Over two brush rollers, 66 mm across and 400 mm long with axes 68 mm apart, a floor scrubber needs a cover that also carries everything else on its brush deck, between end plates 404 mm apart. From the front roller's axis, a lifting saddle sits 51 mm up on M5 screws 40 mm each side, 34 and 116 mm back, and pulls with up to 400 N; two M3 screws end flush with its underside, 145 and 159 mm back. At 44 mm height the right plate needs M5 screws 33 mm ahead and 145 mm back; the left one 5 mm pins 14 mm ahead and 116 mm back and a knob's M5 stud 34 mm back, with another for the litter box 145 mm back. An 8 mm spray tube runs 31 mm ahead and 29 mm up, spraying down; the litter box slides in from the left, hanging by a hooked flange 33 mm up and 154 mm back; all is wet, and 4,000 are needed a year.

Nearly everything here runs the full length, so the part is one extruded section, sawn to 404 mm. A bent sheet would need bosses, a tube holder and a rail added to it.

The walls are 3 mm thick, save 2.4 mm behind the spray tube and along the rear 18 mm of the top, which is sunk by 0.6 mm to clear the tips of the saddle's M3 screws. Four ribs under the top, 10 mm wide and 12 mm deep overall, give the saddle screws, pins and knobs enough metal for their threads and seats, and stay clear of the rollers. The front wall carries a round seat of 8.2 mm for the spray tube, open below by a 4.4 mm slot so that the jets come out. At the rear a small upturned lip is the rail on which the litter box slides.

The holes for the right plate's screws and the litter box's knob are not part of the section. As two closed 4.2 mm holes in a profile 200 mm wide they would need a hollow die with two pins too slender to last. They are drilled 4.2 mm from the ends instead, 16 mm deep, and tapped M5 for 12 mm: both from the right, and the rear one from the left too, like the hole for the left plate's knob. The other holes are drilled from the ends and the top. 6063-T6 extrudes this section well, and anodising protects it from dirty water.

The model, in build123d:

```python
"""Hood. An aluminium profile with ribs for screws and pins, a seat for the spray bar and a rail for the debris box.

x points to the machine's left, y to its rear and z up from the floor; the front roller's axis lies at y = -240, z = 33.
"""

import math
from build123d import *

WALL = 3
SHEET = 2
DECK_LUG_Y = -88
HOOD_X = 202
HOOD_Y = (-280, -80)
HOOD_Z = 84
HOOD_RIBS, HOOD_PORT_Z, DECK_LOW = (-254, -206, -124, -95), 77, 12
HOOD_PORTS, BOX_KNOB = [(-273, HOOD_PORT_Z), (HOOD_RIBS[3], HOOD_PORT_Z)], (HOOD_RIBS[3], HOOD_PORT_Z)
IDLER_PINS, IDLER_KNOB = [(HOOD_RIBS[0], HOOD_PORT_Z), (HOOD_RIBS[2], HOOD_PORT_Z)], (HOOD_RIBS[1], HOOD_PORT_Z)
SADDLE_BOLTS = [(x, y) for x in (-40, 40) for y in HOOD_RIBS[1:3]]
SPRAY_AT = (-271, 62)
SPRAY_SEAT = 8.2
BOX_Y = (-137, -90)
BOX_Z = (DECK_LOW, 68)
CUT = Mode.SUBTRACT


def level(z):
    """Sketch plane (x, y) that looks up."""
    return Plane.XY.offset(z)


def across(x):
    """Sketch plane (y, z) that looks along +x."""
    return Plane.YZ.offset(x)


def box(u0, u1, v0, v1, r=0):
    return [(u0, v0, r), (u1, v0, r), (u1, v1, r), (u0, v1, r)]


def pad(w, h, r=0, at=(0, 0)):
    return box(at[0] - w / 2, at[0] + w / 2, at[1] - h / 2, at[1] + h / 2, r)


def polygon_runs(corners, grow=0):
    """Lines and arcs (start, end, centre, sweep) of a polygon (u, v, corner radius), offset outward by grow."""
    points = [Vector(c[0], c[1]) for c in corners]
    if sum(a.cross(b).Z for a, b in zip(points, points[1:] + points[:1])) < 0:
        return polygon_runs(corners[::-1], grow)
    arcs = []
    for k, p in enumerate(points):
        a, b = (p - points[k - 1]).normalized(), (points[(k + 1) % len(points)] - p).normalized()
        turn = math.atan2(a.cross(b).Z, a.dot(b))
        out_a, out_b = Vector(a.Y, -a.X), Vector(b.Y, -b.X)
        p += (out_a + out_b) * (grow / (1 + out_a.dot(out_b)))
        r = corners[k][2] if len(corners[k]) > 2 else 0
        r = math.copysign(r, turn) + grow if r else 0
        reach = r * math.tan(turn / 2)
        arcs.append((p - a * reach, p + b * reach, p - a * reach - out_a * r, math.degrees(turn)))
    runs = [run for arc, after in zip(arcs, arcs[1:] + arcs[:1]) for run in (arc, (arc[1], after[0], None, 0))]
    return [run for run in runs if (run[1] - run[0]).length > 1e-6]


def rim(runs, z=0):
    up = Vector(0, 0, z)
    return Wire([Edge.make_three_point_arc(a + up, c + (a - c).rotate(Axis.Z, sweep / 2) + up, b + up) if sweep else Edge.make_line(a + up, b + up) for a, b, c, sweep in runs])


def shape(plane, corners, grow=0):
    """A polygon with rounded corners, as a face on the plane."""
    return plane.from_local_coords(Face(rim(polygon_runs(corners, grow))))


def discs(plane, spots, d):
    return [plane.from_local_coords(Face(Wire.make_circle(d / 2, Plane((u, v, 0))))) for u, v in spots]


def hood_section(x=0):
    (front, rear), top, under = HOOD_Y, HOOD_Z, HOOD_Z - WALL
    (spray_y, spray_z), rail_y, rail_z = SPRAY_AT, BOX_Y[1] + 0.6, BOX_Z[1] - SHEET - 0.2
    ribs = [corner for y in HOOD_RIBS for corner in ((y - 5, under, 1), (y - 5, top - 12, 2), (y + 5, top - 12, 2), (y + 5, under, 1))]
    seat = [(front + WALL, spray_z - 6, 1), (spray_y + 6.5, spray_z - 6, 4), (spray_y + 6.5, spray_z + 5, 3), (front + 12, spray_z + 9, 3)]
    rail = [(rear - WALL, 59, 0.5), (rail_y + 2.6, 59, 0.5), (rail_y + 2.6, rail_z, 1), (rail_y, rail_z, 1), (rail_y, 56, 1)]
    relief = [(DECK_LUG_Y - 10, top - 0.6), (DECK_LUG_Y - 10.5, top)]  # clears the tips of the M3 screws in the saddle
    edge = [(front, top, 4), (front, 22, 1), (front + WALL, 22, 1), *seat, (front + 12, under, 1), *ribs, (rear - WALL, under, 1), *rail, (rear, 56, 1), (rear, top - 0.6, 4), *relief]
    with BuildSketch() as section:
        add(shape(Plane.XY, edge))
        add(discs(Plane.XY, [SPRAY_AT], SPRAY_SEAT), mode=CUT)
        add(shape(Plane.XY, pad(4.4, 8, 0, (spray_y, spray_z - 4))), mode=CUT)
    return across(x) * section.sketch.face()


with BuildPart() as hood:
    extrude(hood_section(-HOOD_X), 2 * HOOD_X)
    extrude(discs(across(-HOOD_X), HOOD_PORTS, 4.2), 16, mode=CUT)  # drilled for M5: closed holes in the section would need a hollow die
    extrude(discs(across(HOOD_X), [BOX_KNOB, IDLER_KNOB], 4.2), -16, mode=CUT)
    extrude(discs(across(-HOOD_X), HOOD_PORTS, 5), 12, mode=CUT)
    extrude(discs(across(HOOD_X), [BOX_KNOB, IDLER_KNOB, *IDLER_PINS], 5), -12, mode=CUT)
    extrude(discs(level(HOOD_Z), SADDLE_BOLTS, 5), -12, mode=CUT)

result = hood.part
```
